Design the roof and upper bearing shell of a small indoor robot's left wheel module; 2,000 a year. Datum: floor under mid-axle, x left, y rearward, z up, in mm.

- A cradle meets it at z 30. Together they trap the arm's 8 mm trunnions at y -80, reaching x 75.5 and 112.5.
- The 72 x 15 wheel, centred at x 116.5, y 0, z 36, drops 30, then must slide 10.4 outboard, off its 6.2 seat and past the axle's end, to come out below.
- Stop the arm's 7 mm lug at y 14, z 61 (55 N upward).
- Stop its 6 mm peg, which reaches x 68 and moves from y -66, z 63 to y -54.8, z 55.5 and trips a microswitch with holes 9.5 apart.
- The 24.4 mm motor swings too: y -59, z 54, x 106 to 137. The encoder board on its outer end, out to x 139, reaches back to y -29 when the wheel is down.
- Anchor the arm's spring, at x 95, z 75, about 15 N.
- Ribs under the robot's cover put 50 N on top at z 76; the cover's own underside is at z 83.5.

The module closes on the bench, then lines up with the chassis floor under the cradle, z 25.3 to 27.8.

One piece has to be bearing, stops, switch mount and spring anchor, so I mould it in ABS with 2.5 mm walls and 0.6° of draft. The plan is narrow at the pivot and widens to x 135.5 at the wheel. That leaves 11.5 mm beside the tyre at the foot, enough to slide the wheel off.

A rib 2.6 mm thick hangs from the roof as the upper stop. The lug presses it upward, straight into the roof. The peg swings in a notch whose rear edge is the lower stop, and a rib on the roof bridges that notch. Motor and peg notches have edges leaning 3°, so the mould's halves can shut there.

The spring lies in a slot in the roof and hooks round the 2.75 mm bar between the slot and a 3.5 mm hole. Two 3 mm dowels reach down through the cradle into the chassis. Two screw lugs close the module, and three more take the chassis screws.

The model, in FreeCAD:

```python
"""Left hood."""

import FreeCAD as App
import Part
from FreeCAD import Vector
from math import asin, atan2, degrees, hypot, radians, sin, tan

WALL = 2.5
DRAFT = 1.0
DEEP_DRAFT = 0.6
SHUT_OFF = 3  # the lean of edges along which the mould's halves shut on each other
CORNER = WALL / 2
PILOT = 2.3
SMALL_PILOT = 1.7
PLAY = 0.3
EDGE = 0.3  # chamfers and lead-ins
SILL = 25  # seam between the robot's bottom and outer covers; the chassis floor starts PLAY above it
COVER_Z = 86
COVER_WALL = WALL
SWITCH_HOLES = [(-4.75, 0), (4.75, 0)]  # subminiature microswitch, SS pattern with the long lever
LEVER_PIVOT = (-7.5, -6.3)
LEVER_FACE = 8.9
DROP_LEVER, DROP_TOUCH = 2.3, 17  # free while the robot drives; the arm's peg presses it 1 past in the last 2 mm of the wheel's drop
FLOOR = SILL + PLAY
WHEEL_D = 72
AXLE_Z = WHEEL_D / 2
ARM_X = 94
PIVOT = (-80, 30)
TRUNNION_D = 8
TRUNNION_END = 18.5
DROP = 30
SWING = degrees(atan2(AXLE_Z - PIVOT[1], -PIVOT[0]) + asin((DROP - AXLE_Z + PIVOT[1]) / hypot(PIVOT[0], AXLE_Z - PIVOT[1])))
EARS = [(14, 61), (-28.5, 19), (-76.5, 59.3)]
EAR_D = 7
SPRING_END = 2.5
SPRING_D = 7
SPRING_LUG = (6.4, 2.5)
PEG = (-66, 63)
PEG_D = 6
HOOD_X, HOOD_Y, HOOD_Z, HOOD_WALL = (79.3, 108.7, 135.5), (-89, -39.5, 38.5), 76, WALL
HOOD_SCREWS = {(74, 22): (5, 0), (140.8, 10): (-5, 0), (95, -94.3): (0, 5)}  # through the chassis; each with the way to the wall
MODULE_SCREWS = {(140.8, 24): (-5, 0), (105.5, -94.3): (0, 5)}  # close the module on the bench
DOWELS = {(84.5, -94.3): (0, 5), (74, 32): (5, 0)}
DOWEL_D = 3
DROP_SWITCH_X, DROP_TILT = 73, 45  # the lever lies square to the peg's way


def turned(vector, angle):
    return App.Rotation(Vector(0, 0, 1), angle).multVec(vector)


def dropped(spot):
    """Where a spot of the arm lies in the side view when the wheel hangs."""
    return turned(Vector(*spot) - Vector(*PIVOT), -SWING) + Vector(*PIVOT)


def outline(corners, z=0):
    """A closed outline through (x, y) corners; a third number rounds that corner."""
    points = [Vector(corner[0], corner[1], z) for corner in corners]
    ends, arcs = [], []
    for i, corner in enumerate(corners):
        point = points[i]
        if len(corner) < 3:
            ends.append((point, point))
            arcs.append(None)
            continue
        radius = corner[2]
        back = (points[i - 1] - point).normalize()
        ahead = (points[(i + 1) % len(points)] - point).normalize()
        half = back.getAngle(ahead) / 2
        start = point + back * (radius / tan(half))
        end = point + ahead * (radius / tan(half))
        middle = point + (back + ahead).normalize() * (radius / sin(half) - radius)
        ends.append((start, end))
        arcs.append(Part.Arc(start, middle, end).toShape())
    edges = []
    for i, arc in enumerate(arcs):
        if arc:
            edges.append(arc)
        edges.append(Part.LineSegment(ends[i][1], ends[(i + 1) % len(ends)][0]).toShape())
    return Part.Wire(edges)


def link(a, b, r, z):
    """Two equal circles and the tangents between them."""
    a, b = Vector(a[0], a[1], z), Vector(b[0], b[1], z)
    along = (b - a).normalize()
    left = Vector(-along.y, along.x, 0)
    return Part.Wire([
        Part.Arc(a + left * r, a - along * r, a - left * r).toShape(),
        Part.LineSegment(a - left * r, b - left * r).toShape(),
        Part.Arc(b - left * r, b + along * r, b + left * r).toShape(),
        Part.LineSegment(b + left * r, a + left * r).toShape(),
    ])


def lean(height, draft=DRAFT):
    return abs(height) * tan(radians(draft))


def blended(solid, z, radius):
    """Rounds the edges of the face at the height z."""
    return solid.makeFillet(radius, [e for e in solid.Edges if all(abs(v.Z - z) < 0.01 for v in e.Vertexes)])


def rib(x, y, w, l, z0, z1, r=0, draft=DRAFT):
    """A block, rib or pocket, w by l at z0, with corners of radius r, that narrows toward z1."""
    wires = []
    for z, inset in ((z0, 0), (z1, lean(z1 - z0, draft))):
        a, b = w / 2 - inset, l / 2 - inset
        rounding = (r - inset,) if r else ()
        wires.append(outline([(x + i * a, y + j * b) + rounding for i, j in ((-1, -1), (1, -1), (1, 1), (-1, 1))], z))
    return Part.makeLoft(wires, True, True)


def boss(d, start, end, draft=DRAFT):
    """A round boss or cored hole, d across at its start, that narrows toward its end."""
    way = end - start
    return Part.makeCone(d / 2, d / 2 - lean(way.Length, draft), way.Length, start, way)


def hood_plan(grow, z):
    (x0, x1, x2), (y0, y1, y2), r = HOOD_X, HOOD_Y, 2 + grow
    return outline([(x0 - grow, y0 - grow, r), (x1 + grow, y0 - grow, r), (x1 + grow, y1 - grow, 6 - grow), (x2 + grow, y1 - grow, r), (x2 + grow, y2 + grow, r), (x0 - grow, y2 + grow, r)], z)


def hood_block(grow, z0, z1, draft):
    """The hood's plan raised from z0 to z1, narrowing by the draft as it goes."""
    return Part.makeLoft([hood_plan(grow, z0), hood_plan(grow - lean(z1 - z0, draft), z1)], True, True)


def on_lever(angle, x, radius):
    """The middle of a round of that radius which touches a switch's lever at x."""
    pivot = Vector(*LEVER_PIVOT)
    return turned(Vector(x, -LEVER_FACE - radius) - pivot, angle) + pivot


def hood_notches():
    """Where the motor and the peg swing through the hood's walls. The rear edge of the peg's notch is the lower stop."""
    end, foot, top = dropped(PEG), PIVOT[1], PEG[1] + PEG_D / 2 + 1.5
    front, stop, taper = PEG[0] - PEG_D / 2 - 3.2, end.x + PEG_D / 2 + 0.05 + lean(end.y - foot, SHUT_OFF), lean(top - foot, SHUT_OFF)
    side = Part.Face(outline([(front, foot), (stop, foot), (stop - taper, top, 10), (front + taper, top, 4)]))
    # the side view's x and y become y and z
    side.Placement = App.Placement(Vector(HOOD_X[0] - 6, 0, 0), App.Rotation(Vector(1, 1, 1), 120))
    peg = side.extrude(Vector(9, 0, 0)).common(hood_block(5, foot, HOOD_Z, SHUT_OFF))
    motor = rib(HOOD_X[1] + 19, -48.1, 44, 51, foot, HOOD_Z - 6, r=3, draft=SHUT_OFF)
    return [peg, motor]


def trunnion_seats(d, end=TRUNNION_END + 0.2):
    return Part.makeCylinder(d / 2, 2 * end, Vector(ARM_X - end, *PIVOT), Vector(1, 0, 0))


def drop_screws():
    """Where the switch's screws enter the hood's bosses. The switch lies with the lever's tip ahead and down."""
    middle = dropped(PEG) + turned(on_lever(DROP_LEVER, DROP_TOUCH, PEG_D / 2), DROP_TILT)
    spots = [middle + turned(Vector(*hole), DROP_TILT + 180) for hole in SWITCH_HOLES]
    return [Vector(DROP_SWITCH_X, spot.x, spot.y) for spot in spots]


foot, roof = PIVOT[1], HOOD_Z - HOOD_WALL
switch = drop_screws()
spring_x = ARM_X + SPRING_LUG[1] / 2

hood = blended(hood_block(HOOD_WALL, foot, HOOD_Z, DEEP_DRAFT), HOOD_Z, CORNER + HOOD_WALL)
# bridges the peg's notch
hood = hood.fuse(rib(HOOD_X[0] - 0.7, PEG[0] + 13, 2.4, 64, roof - CORNER, COVER_Z - COVER_WALL - 1 + 0.0 if False else COVER_Z - COVER_WALL - 1)).removeSplitter()
near = Part.Vertex(Vector(HOOD_X[0] + 0.5, PEG[0], HOOD_Z))
hood = hood.makeFillet(CORNER, [min(hood.Edges, key=lambda e: e.distToShape(near)[0])])

added = [trunnion_seats(TRUNNION_D + 4.4)]
for lugs, height in (({**HOOD_SCREWS, **MODULE_SCREWS}, 11), (DOWELS, HOOD_WALL)):
    for spot, way in lugs.items():
        wall = (spot[0] + way[0], spot[1] + way[1])
        added.append(Part.makeLoft([link(spot, wall, 3.2, foot), link(spot, wall, 3.2 - lean(height), foot + height)], True, True))
for spot in switch:
    added.append(boss(5.2, spot + Vector(HOOD_X[0] - DROP_SWITCH_X, 0, 0), spot))
hood = hood.fuse(added).removeSplitter()
hood = hood.cut(Part.makeBox(200, 400, foot, Vector(0, -200, 0)))
hood = hood.cut(blended(hood_block(0, foot, roof, DEEP_DRAFT), roof, CORNER)).removeSplitter()

for x, y in DOWELS:
    tip = Vector(x, y, FLOOR + 0.5)
    pin = boss(DOWEL_D, Vector(x, y, foot), tip, DEEP_DRAFT)
    point = boss(DOWEL_D - 2 * lean(foot - FLOOR - 0.5, DEEP_DRAFT), tip, Vector(x, y, FLOOR), 35)
    hood = hood.fuse([pin, point])
# upper stop, which carries the robot's weight, and a rib under the cover's load
stop_z = EARS[0][1] + EAR_D / 2
hood = hood.fuse(rib(ARM_X - 2, EARS[0][0], 27, 2.6, roof, stop_z)).removeSplitter()
root = [e for e in hood.Edges if abs(e.CenterOfMass.y - EARS[0][0]) < HOOD_WALL and e.Length < 27 and stop_z - 0.1 < e.CenterOfMass.z < roof + 0.1]
hood = hood.makeFillet(1, [e for e in root if e.CenterOfMass.z > roof - CORNER or e.CenterOfMass.x < HOOD_X[0] + CORNER])
hood = hood.fuse(rib(HOOD_X[2] - 16.5, -22, 34, 1.6, roof, roof - 6)).removeSplitter()
for notch in hood_notches():
    hood = hood.cut(notch)
hood = hood.cut(trunnion_seats(TRUNNION_D + 0.2))
# the spring's slot, and the eye for its hook
hood = hood.cut(rib(spring_x, SPRING_END - 42, SPRING_D + 1.6, 84, roof, HOOD_Z, r=1, draft=0))
hood = hood.cut(Part.makeCylinder(3.5 / 2, HOOD_WALL, Vector(spring_x, SPRING_END + 4.5, roof)))
for x, y in [*HOOD_SCREWS, *MODULE_SCREWS]:
    mouth = Vector(x, y, foot)
    hood = hood.cut(Part.makeCylinder(PILOT / 2, 9.3, mouth))
    hood = hood.cut(boss(PILOT + 2 * EDGE, mouth, mouth + Vector(0, 0, 2 * EDGE), 45))
for spot in switch:
    hood = hood.cut(Part.makeCylinder(SMALL_PILOT / 2, 8, spot, Vector(1, 0, 0)))

result = hood.removeSplitter()
Part.show(result)
```
